Flux must run out of two upright vessels by its own weight, and this part is the bottom of each. The shells are 394 mm inside, with 3 mm walls. Below, a pipe neck of 88.9 × 4 mm is welded on, centred. Flux slides reliably on slopes of 40° or more. The neck has to begin no more than 160 mm below the shell's lower edge. One of the vessels works at 6 bar, the other under slight suction, and the same part should serve both. Two to a machine make 80 a year.

The slope and the available depth leave a narrow choice. From the shell down to a 110 mm flat, a drop of 140 mm gives 45°, steep enough for flux and within the 160 mm. The flat gives the neck a square face to weld to, and its 80.9 mm hole equals the neck's bore. A little flux stays on the flat ring round the hole and forms its own slope.

At 6 bar the cone's wall sees 0.6 × 388/(2 × 3 × cos 45°) = 55 N/mm² at its wide end, moderate for 3 mm S235. Bending where cone and lip meet comes on top. The corners are therefore rounded to 20 mm inside, and the pressure test has to confirm them.

A 30 mm upright lip, 394 mm outside, fits into the shell. It centres the cone for welding.

Spinning from a round blank makes cone, lip and flat without a seam. Eighty a year repay a simple mandrel but not a pressing die.

CAD program (build123d, mm):

```python
"""Vessel cone. Spun; z = 0 is the inside of its flat, and its lip fits the shell."""

import math
from build123d import *

VESSEL_D = 400
VESSEL_T = 3
CONE_H, CONE_LIP, CONE_FLAT_D, CONE_T = 140, 30, 110, 3
NECK_D = 88.9
NECK_T = 4


def folded(points, t, r):
    """The section of a sheet t thick that lies to the left of a line, with bends of inner radius r."""
    pts = [Vector(p) for p in points]
    ways = [(b - a).normalized() for a, b in zip(pts, pts[1:])]
    lefts = [Vector(-w.Y, w.X) for w in ways]
    edges, ends = [], []
    for offset in (0, t):
        here = start = pts[0] + lefts[0] * offset
        for k in range(1, len(pts) - 1):
            turn = math.copysign(1, ways[k - 1].cross(ways[k]).Z)
            radius = r + t if turn > 0 else r
            centre = pts[k] - ways[k - 1] * radius * math.tan(math.acos(ways[k - 1].dot(ways[k])) / 2) + lefts[k - 1] * turn * radius
            arc = [centre + n * (offset - turn * radius) for n in (lefts[k - 1], (lefts[k - 1] + lefts[k]).normalized(), lefts[k])]
            edges += [Edge.make_line(here, arc[0]), Edge.make_three_point_arc(*arc)]
            here = arc[2]
        ends.append((start, pts[-1] + lefts[-1] * offset))
        edges.append(Edge.make_line(here, ends[-1][1]))
    edges += [Edge.make_line(a, b) for a, b in zip(*ends)]
    return Face(Wire.combine(edges)[0])


NECK_BORE = NECK_D - 2 * NECK_T
CONE_MANDREL = [(NECK_BORE / 2, 0), (CONE_FLAT_D / 2, 0), (VESSEL_D / 2 - VESSEL_T - CONE_T, CONE_H), (VESSEL_D / 2 - VESSEL_T - CONE_T, CONE_H + CONE_LIP)]
CONE_BEND = 20

with BuildPart() as part:
    with BuildSketch(Plane.XZ):
        add(folded(CONE_MANDREL[::-1], CONE_T, CONE_BEND))
    revolve(axis=Axis.Z)

result = part.part
```
